This frame carries the rear of an underwater robot's electronics tray and its battery-trim drive. Datum: hull axis at the rear cap's inner floor, x forward, y port, z up.
- Cap: M3 threads on a 75 mm circle, at 45°. Its wall, 86 bore at the floor, ends at x 23. Connectors' nuts, 16 across flats and 5 high: eight on a 60 mm circle, every 45° from 22.5°, and one in the middle.
- Tube: 103 bore, slides over.
- Guide rods: 6 mm, ends at x 64, y ±38, z -20.
- Battery carriage: stops at x 79.
- Trim screw: M4 at y 38, z -6.5. Gearmotor 12 x 10 x 32, front face x 59, two M1.6 threads 9 apart. Bearing 13 x 5 at x 66 to 71, held by a plate with screws 18 apart.
- Deck: underside z 3, M3 at x 39, y ±27.
- Keel bar: top z -45, M3 at x 36.
- End sensor: 5 mm, y -38, z -6.5.
- Leak board: 36 wide, at the foot of the aft face, on two 2.2 mm tapping screws 27 apart at z -36.
- Reed switch: 4 x 19 x 4, z 45.

A stalled motor loads the screw with 110 N. Dry; 40 a year.

So many seats at different depths would mean a bracket for each, or a lot of milling. Laser-sintered PA12 makes them one piece, and it doesn't disturb the magnetic switch.

The base is a ring 102.2 mm across and 6 thick, so the tube slides over with 0.4 mm all round. Four legs stand it 24 mm off the cap's floor, which clears the end of the cap's wall by 1 mm and leaves room for the connectors' nuts.

The two rod sockets run forward to x 79, and their ends are the carriage's hard stop. Their bores are 6.3 mm, so the rods float and follow the carriage's bushes.

Only the bearing needs a true fit. Its seat is printed 0.6 mm small and then bored to 13 mm. The housing ends 0.1 mm short of the bearing's face, so the plate clamps the ring and not the plastic. The motor's screw holes are 2.1 mm, which lets the motor be set in line with the bearing.

A notch under the ring, 8 x 1.5 mm, lets leaked water reach the leak board.

The part in build123d (millimetres):

```python
"""Rear frame.

x points forward, y to port, z up from the hull's axis. The cap's inner floor lies at x = -236 here, so add 236 to get the brief's x.
The bearing's seat is drawn as bored; for the print, set seat_d to THRUST_D - 0.6.
"""

import functools
import math
from build123d import *

TUBE_BORE_R = 51.5
TUBE_REAR = -236
LEG_CIRCLE_R = 37.5
FRAME_R, FRAME_WINDOW_R, FRAME_T = TUBE_BORE_R - 0.4, 44, 6
REAR_FRAME_X, FRONT_FRAME_X = -206, 70  # inner faces of this frame and of the one at the tray's front
BATTERY_X = -57
TRAVEL, CARRIAGE_L = 15, 170
REAR_STOP, FRONT_STOP = BATTERY_X - CARRIAGE_L / 2 - TRAVEL, BATTERY_X + CARRIAGE_L / 2 + TRAVEL
ROD_Y, ROD_Z, ROD_D, ROD_SOCKET = 38, -20, 6, 15
TRIM_Y = 38
TRIM_Z = -6.5
MOTOR_X = REAR_STOP - 20
MOTOR_WALL = 3
MOTOR_HOLE_Y = 4.5
THRUST_X = REAR_STOP - 13
THRUST_D = 13
THRUST_W = 5
RETAINER_HOLES = [(9, 0), (-9, 0)]
RETAINER_X = THRUST_X + THRUST_W
HOUSING_X = RETAINER_X - 0.1  # the housing ends short, so that the retainer clamps the ring
TAPPING_L = 9.5
TAPPING_PILOT = 1.7
KEEL_W = 16
KEEL_TOP = -45
LEAK_W = 36
LEAK_TOP = -30
LEAK_RECESS = 2
LEAK_HOLES = [(13.5, -36), (-13.5, -36)]
LIMBER = (8, 1.5)  # lets water pass under the frame
DECK_Z = 3
DECK_REAR = REAR_FRAME_X + 4
DECK_SCREWS = [(DECK_REAR + 5, 27), (DECK_REAR + 5, -27), (FRONT_FRAME_X - 5, 20), (FRONT_FRAME_X - 5, -20)]
REED_Z = 45


def polar(r, angle):
    return r * math.cos(math.radians(angle)), r * math.sin(math.radians(angle))


def seat(origin, z_dir, x_dir):
    return Plane(origin, x_dir, z_dir).location


def ahead(x, y=0, z=0):
    return seat((x, y, z), (1, 0, 0), (0, 1, 0))


def astern(x, y=0, z=0):
    return seat((x, y, z), (-1, 0, 0), (0, -1, 0))


def about_z(profile):
    """Half section of a round piece from (along, radius) points."""
    return Face(Wire.make_polygon([(r, 0, z) for z, r in profile]))


DOWN, UP = (Align.CENTER, Align.CENTER, Align.MAX), (Align.CENTER, Align.CENTER, Align.MIN)
LEGS = [polar(LEG_CIRCLE_R, 45 + 90 * k) for k in range(4)]


@functools.cache
def insert_hole():
    with BuildPart() as tool:
        revolve(about_z([(0, 0), (0, 2), (-6, 2), (-6, 0)]), Axis.Z)
    return tool.part


def frame_ring(x, way):
    """The ring, the rod sockets that stop the carriage, the end sensor's holder, the keel's foot and the leak board's seat. way points into the tray: 1 for this frame, -1 for the one at the tray's front."""
    face = Plane((x, 0, 0), (0, way, 0), (way, 0, 0))
    reach = abs((REAR_STOP if way > 0 else FRONT_STOP) - x)
    with BuildPart() as frame:
        with BuildSketch(face):
            Circle(FRAME_R)
            Circle(FRAME_WINDOW_R, mode=Mode.SUBTRACT)
            with Locations((ROD_Y + 2, -11), (-ROD_Y - 2, -11)):
                Rectangle(15, 28)
            with Locations((0, LEAK_TOP - 1)):
                Rectangle(LEAK_W - 1, FRAME_R, align=(Align.CENTER, Align.MAX))
            Circle(FRAME_R, mode=Mode.INTERSECT)
        extrude(amount=-FRAME_T)
        chamfer([e for e in frame.edges().filter_by(GeomType.CIRCLE) if e.radius > FRAME_R - 0.1], 0.8)
        with BuildSketch(face):
            with Locations((ROD_Y, ROD_Z), (-ROD_Y, ROD_Z)):
                Circle(6)
        extrude(amount=reach)
        with BuildSketch(face), Locations((-way * TRIM_Y, TRIM_Z - 2)):
            RectangleRounded(9, 13, 2)
        extrude(amount=reach - 2)
        with Locations((x + way * 5.5, 0, KEEL_TOP)):
            Box(11, KEEL_W, 4, align=UP)
        with Locations((x + way * 6, 0, KEEL_TOP)):
            Cylinder(1.7, 4, align=UP, mode=Mode.SUBTRACT)
        with BuildSketch(face.offset(reach)), Locations((ROD_Y, ROD_Z), (-ROD_Y, ROD_Z)):
            Circle(ROD_D / 2 + 0.15)  # the rods float, and follow the bushes
        extrude(amount=-ROD_SOCKET - 0.4, mode=Mode.SUBTRACT)
        with BuildSketch(face.offset(reach)), Locations((-way * TRIM_Y, TRIM_Z)):
            Circle(2.7)
        extrude(amount=-reach - FRAME_T, mode=Mode.SUBTRACT)
        with BuildSketch(face.offset(-FRAME_T)), Locations((0, LEAK_TOP)):
            Rectangle(LEAK_W + 1, FRAME_R, align=(Align.CENTER, Align.MAX))
        extrude(amount=LEAK_RECESS, mode=Mode.SUBTRACT)
        with BuildSketch(face.offset(LEAK_RECESS - FRAME_T)), Locations(*LEAK_HOLES):
            Circle(3.3)
        extrude(amount=TAPPING_L)
        with BuildSketch(face):
            with Locations(*LEAK_HOLES):
                Circle(TAPPING_PILOT / 2)
            with Locations((0, -FRAME_R)):
                Rectangle(LIMBER[0], 2 * LIMBER[1])
        extrude(amount=TAPPING_L, both=True, mode=Mode.SUBTRACT)
    return frame.part


seat_d = THRUST_D

with BuildPart() as frame:
    add(frame_ring(REAR_FRAME_X, 1))
    with BuildSketch(Plane.YZ.offset(REAR_FRAME_X)):
        with PolarLocations(LEG_CIRCLE_R + 3, 4, 45):
            RectangleRounded(15, 9, 4.4)
        with Locations((0, REED_Z - 1)):
            RectangleRounded(24, 9, 2)
    extrude(amount=-FRAME_T)
    with Locations(*[astern(REAR_FRAME_X, y, z) for y, z in LEGS]):
        Cylinder(4.5, REAR_FRAME_X - TUBE_REAR, align=UP)
        Cylinder(1.7, REAR_FRAME_X - TUBE_REAR, align=UP, mode=Mode.SUBTRACT)
    with Locations(*[(x + 5, y + math.copysign(1, y), DECK_Z) for x, y in DECK_SCREWS[:2]]):
        Box(DECK_SCREWS[0][0] + 5 - REAR_FRAME_X + FRAME_T, 11, 7.5, align=(Align.MAX, Align.CENTER, Align.MAX))
    with Locations(*[(x, y, DECK_Z) for x, y in DECK_SCREWS[:2]]):
        add(insert_hole(), mode=Mode.SUBTRACT)
    with Locations((REAR_FRAME_X, 0, REED_Z)):
        Box(7, 19.4, 4.4, mode=Mode.SUBTRACT)
    with BuildSketch(Plane.YZ.offset(MOTOR_X)), Locations((TRIM_Y, TRIM_Z)):  # the trim motor's sleeve
        RectangleRounded(16, 14, 1.5)
    extrude(amount=REAR_FRAME_X - FRAME_T - MOTOR_X)
    with BuildSketch(Plane.YZ.offset(MOTOR_X)), Locations((TRIM_Y, TRIM_Z)):  # the bearing's housing
        RectangleRounded(16, 14, 1.5)
        Circle(THRUST_D / 2 + 2)
        SlotCenterToCenter(2 * RETAINER_HOLES[0][0], 6.6)
    extrude(amount=HOUSING_X - MOTOR_X)
    with Locations(ahead(THRUST_X, TRIM_Y, TRIM_Z)):
        Cylinder(seat_d / 2, THRUST_W, align=UP, mode=Mode.SUBTRACT)
    with BuildSketch(Plane.YZ.offset(THRUST_X)), Locations((TRIM_Y, TRIM_Z)):
        Circle(THRUST_D / 2 - 1)
        SlotCenterToCenter(2 * MOTOR_HOLE_Y, 3.8)
    extrude(amount=MOTOR_X + MOTOR_WALL - THRUST_X, mode=Mode.SUBTRACT)
    with Locations(*[ahead(RETAINER_X, TRIM_Y + y, TRIM_Z) for y, _ in RETAINER_HOLES]):
        Hole(TAPPING_PILOT / 2, TAPPING_L)
    with Locations(astern(MOTOR_X, TRIM_Y, TRIM_Z)):
        Box(12.8, 10.8, MOTOR_X - REAR_FRAME_X + FRAME_T, align=UP, mode=Mode.SUBTRACT)
        Cylinder(2.4, MOTOR_WALL, align=DOWN, mode=Mode.SUBTRACT)
        with Locations((MOTOR_HOLE_Y, 0), (-MOTOR_HOLE_Y, 0)):  # wide, so that the screw can be set in line with its bearing
            Cylinder(1.05, MOTOR_WALL, align=DOWN, mode=Mode.SUBTRACT)

result = frame.part
```
